Hold down the free end of a drive housing in a flooded towing model, so that it cannot jump out of its saddle when the model is moved. The housing is an anodised aluminium tube, 180 mm outside, with its axis at z 0; its other end is screwed to a frame.

On each side a rail offers a level face at z 70, from y 100 to 140, with a 6.6 mm hole at y 122. The housing weighs 19 kg and displaces 12.5 litres, so it does not float; a jolt may lift this end with about 100 N. Cables pass close above, and the housing must come out upward for service. The holder stays in fresh water. One a year is enough.

The tube's top stands only 20 mm above the rails, so a low strap across it is enough. I bend it from 25 × 2 mm flat bar in 316, which needs no coating in fresh water.

The strap touches the tube over 12° each side of the top, then runs straight down at that slope to the rails. There it bends level and ends in feet with 6.6 mm holes at y ±122. It rises just 2 mm over the tube, which leaves the cables their room.

The shallow slope multiplies the pull, but not dangerously: 100 / (2 × sin 12°) = 240 N in each leg, or about 5 MPa in 50 mm². The foot bends more, between its screw and the bend: 50 × 18 / 16.7 = 54 MPa, well below the 205 MPa yield. Two screws free this end of the housing.

The model, in CadQuery:

```python
"""Housing band. Here x runs across (the brief's y), y runs up from the housing's axis (the brief's z), and z runs along the tube."""

import math
import cadquery as cq

RAIL_Y = 100
RAIL_TOP = 70
RAIL_W = 40
BOLT_Y = RAIL_Y + 22  # line of the bolts in a rail
TUBE_D = 180
BAND_W = 25
BAND_T = 2
BAND_SLOPE = 12
CLEARANCE = {3: 3.4, 4: 4.5, 5: 5.5, 6: 6.6, 8: 9, 10: 11}

BEND_R = 10  # middle line of the bends at the feet

r, foot = (TUBE_D + BAND_T) / 2, RAIL_TOP + BAND_T / 2
peak = r / math.cos(math.radians(BAND_SLOPE))
knee = (peak - foot) / math.tan(math.radians(BAND_SLOPE))
bend_x = knee + BEND_R * math.tan(math.radians(BAND_SLOPE / 2))
end = RAIL_Y + RAIL_W


def on_tube(radius, angle):
    """A point round the tube's axis, at an angle from the top."""
    a = math.radians(angle)
    return radius * math.sin(a), radius * math.cos(a)


def on_bend(side, radius, angle):
    """A point round a bend's centre, at an angle from the foot; side is 1 or -1."""
    a = math.radians(angle)
    return side * (bend_x - radius * math.sin(a)), foot + BEND_R - radius * math.cos(a)


inner, outer = r - BAND_T / 2, r + BAND_T / 2
tight, wide = BEND_R - BAND_T / 2, BEND_R + BAND_T / 2

band = (
    cq.Workplane("XY")
    # underside, left to right
    .moveTo(-end, RAIL_TOP)
    .lineTo(*on_bend(-1, wide, 0))
    .threePointArc(on_bend(-1, wide, BAND_SLOPE / 2), on_bend(-1, wide, BAND_SLOPE))
    .lineTo(*on_tube(inner, -BAND_SLOPE))
    .threePointArc(on_tube(inner, 0), on_tube(inner, BAND_SLOPE))
    .lineTo(*on_bend(1, wide, BAND_SLOPE))
    .threePointArc(on_bend(1, wide, BAND_SLOPE / 2), on_bend(1, wide, 0))
    .lineTo(end, RAIL_TOP)
    # top, right to left
    .lineTo(end, RAIL_TOP + BAND_T)
    .lineTo(*on_bend(1, tight, 0))
    .threePointArc(on_bend(1, tight, BAND_SLOPE / 2), on_bend(1, tight, BAND_SLOPE))
    .lineTo(*on_tube(outer, BAND_SLOPE))
    .threePointArc(on_tube(outer, 0), on_tube(outer, -BAND_SLOPE))
    .lineTo(*on_bend(-1, tight, BAND_SLOPE))
    .threePointArc(on_bend(-1, tight, BAND_SLOPE / 2), on_bend(-1, tight, 0))
    .lineTo(-end, RAIL_TOP + BAND_T)
    .close()
    .extrude(BAND_W / 2, both=True)
)

band_holes = (
    cq.Workplane("XZ", origin=(0, RAIL_TOP + BAND_T, 0))
    .pushPoints([(s * BOLT_Y, 0) for s in (1, -1)])
    .circle(CLEARANCE[6] / 2)
    .extrude(BAND_T + 1, both=True)
)

result = band.cut(band_holes)
```
